- Connects capacitors in series, two by two, in the DC link of a motor drive. It joins three plus posts to three minus posts, at half the link's 679 V.
- Datum: middle of the six posts. They have M6 threads at x ±25.15, y 0 and ±84, and their ends lie in one plane.
- A plus plate, 3 thick, lies on the same plane, with its edge at x 42; in the left place an ear of it comes in to x 17, from y -111 to -127. It needs 5.5 of air.
- An insulating film is pressed flat across the fronts of both plates. It reaches down to y -144 at most.
- Below the film a wire to the bleed resistors is connected with an M4 screw and a washer 9 across.
- Surroundings: electronics bay, little dust.
- Two in each drive, 4,000 a year; the left and the right place take the same piece.

Six posts in two columns ask for a simple rectangle, here 66 x 192 mm. It is cut by laser from copper sheet and tinned, flat and without bends.

The thickness is 3 mm, that of the plus plate beside it. Only then do both fronts lie in one plane, so that the film can be pressed on without a step. The half width of 33 mm covers the screws' washers and leaves 42 - 33 = 9 mm to the plus plate, where 5.5 mm is asked.

The bleed wire can't be connected under the film. An ear 16 mm wide therefore runs down from the lower edge and has its M4 press nut at y -150. The washer's upper edge is then at -145.5, just clear of the film. In the left place the ear passes the plus plate's own ear, with 17 - 8 = 9 mm between them.

The plate is symmetrical about its long middle line, and one cutting file serves both places in the drive.

CAD program (CadQuery, mm):

```python
"""Midpoint plate."""

import cadquery as cq


def grid(us, vs):
    return [(u, v) for v in vs for u in us]


def row(count, pitch, middle=0):
    return [middle + (k - (count - 1) / 2) * pitch for k in range(count)]


CLEAR = {3: 3.4, 4: 4.5, 5: 5.5, 6: 6.6, 8: 9, 10: 11, 12: 13.5}
CLINCH = {3: (4.2, 0.9, 6.3, 1.5), 4: (5.4, 0.9, 7.9, 2), 5: (6.4, 0.9, 8.7, 2), 6: (8.7, 0.9, 11, 4), 8: (10.5, 1.4, 12.7, 5.5), 10: (14, 2.2, 17.5, 7), 12: (17, 3.05, 20.5, 8.5)}  # shank and its length, body and its height
CLINCH_HOLE = {d: sizes[0] for d, sizes in CLINCH.items()}
BUS_T = 3
MIDPOINT_HALF = 33
MIDPOINT_L = 192
CAN_STEP = 31.7
BANK_Z = 431
CAN_X, CAN_Z = row(4, 82), row(3, 84, BANK_Z)
MIDPOINT_HOLES = grid(row(2, CAN_X[3] - CAN_X[2] - CAN_STEP), [z - BANK_Z for z in CAN_Z])
EAR_W = 16
MIDPOINT_EAR_Z = 281

ear = MIDPOINT_EAR_Z - BANK_Z
flank = [(MIDPOINT_HALF, MIDPOINT_L / 2), (MIDPOINT_HALF, -MIDPOINT_L / 2), (EAR_W / 2, -MIDPOINT_L / 2), (EAR_W / 2, ear - EAR_W / 2)]

result = (
    cq.Workplane("XY")
    .polyline(flank + [(-x, y) for x, y in flank[::-1]])
    .close()
    .extrude(BUS_T)
    .edges("|Z")
    .fillet(4)
    .faces(">Z")
    .workplane(origin=(0, 0, 0))
    .pushPoints([(0, ear)])
    .hole(CLINCH_HOLE[4])
    .faces(">Z")
    .workplane(origin=(0, 0, 0))
    .pushPoints(MIDPOINT_HOLES)
    .hole(CLEAR[6])
)
```
